Two lifting chains carry the fork carriage of a pallet stacker, and this part is where they take hold. We build 300 carriages a year.

Take the carriage's centre plane and the front face of its upright back plate as datum. Two side cheeks stand forward from that plate by 98 mm, with their inner faces 245 mm each side of the centre. All of this is S355 and can be welded.

The chain ends are M14 studs, 225 mm each side and 83 mm ahead of the plate. They pass upright through your part, with nuts above and below for setting the fork height. Each pulls up with 6.5 kN. A cable tensioner with an M12 × 1.5 stud, 10 mm long, screws in from below, 186 mm left of the centre and also 83 mm ahead; it pulls with 30 N. The chassis begins 117 mm ahead of the plate.

The chains pull close to the cheeks, so a flat bar that fills the space between cheeks and back plate is the shortest path. It is 490 × 100 × 20 mm in S355, laser-cut, then welded to the plate and both cheeks.

Each stud is 20 mm from a cheek. As a beam between the cheeks the bar sees 6,500 × 20 = 130 N m, and across a stud hole that is 23 MPa. If the back plate had to hold it alone, half the bar's length would see about 33 MPa. The low stress suits welds that are loaded at every lift.

The stud holes are 15 mm, so the chains hang straight without binding. The tensioner gets an M12 × 1.5 thread right through the bar, which holds all 10 mm of its stud. The front edge stays 17 mm clear of the chassis.

CAD program (CadQuery, mm):

```python
"""Anchor bar. The back plate's front face lies at y = 492 and ahead is -Y; x = 0 is the centre plane, with left, seen from the chassis, toward -X; the underside is z = 0."""

import cadquery as cq

BOTH = (-1, 1)
CLEAR = {3: 3.4, 4: 4.5, 5: 5.5, 6: 6.6, 8: 9, 10: 11, 12: 13.5, 14: 15}


def paired(*points):
    return [(s * x, y) for x, y in points for s in BOTH]


RAIL_W = 44
RAIL_GAP = 3
OUTER_X = 354
INNER_X = OUTER_X - RAIL_W - RAIL_GAP
CHAIN_X = 225
SHEAVE_Y = 364
SHEAVE_R = 45
CHAIN_REAR = SHEAVE_Y + SHEAVE_R
PULLEY_X = 39 - CHAIN_X
ANCHOR_M = 14
BACK_Y = 492
CHEEK_T = 15
CHEEK_X = INNER_X - RAIL_W - RAIL_GAP
BAR_Y = 392
BAR_T = 20

result = (
    cq.Workplane("XY")
    .moveTo(0, (BAR_Y + BACK_Y) / 2)
    .rect(2 * (CHEEK_X - CHEEK_T), BACK_Y - BAR_Y)
    .pushPoints(paired((CHAIN_X, CHAIN_REAR)))
    .circle(CLEAR[ANCHOR_M] / 2)
    .pushPoints([(PULLEY_X, CHAIN_REAR)])
    .circle(12 / 2)
    .extrude(BAR_T)
)
```
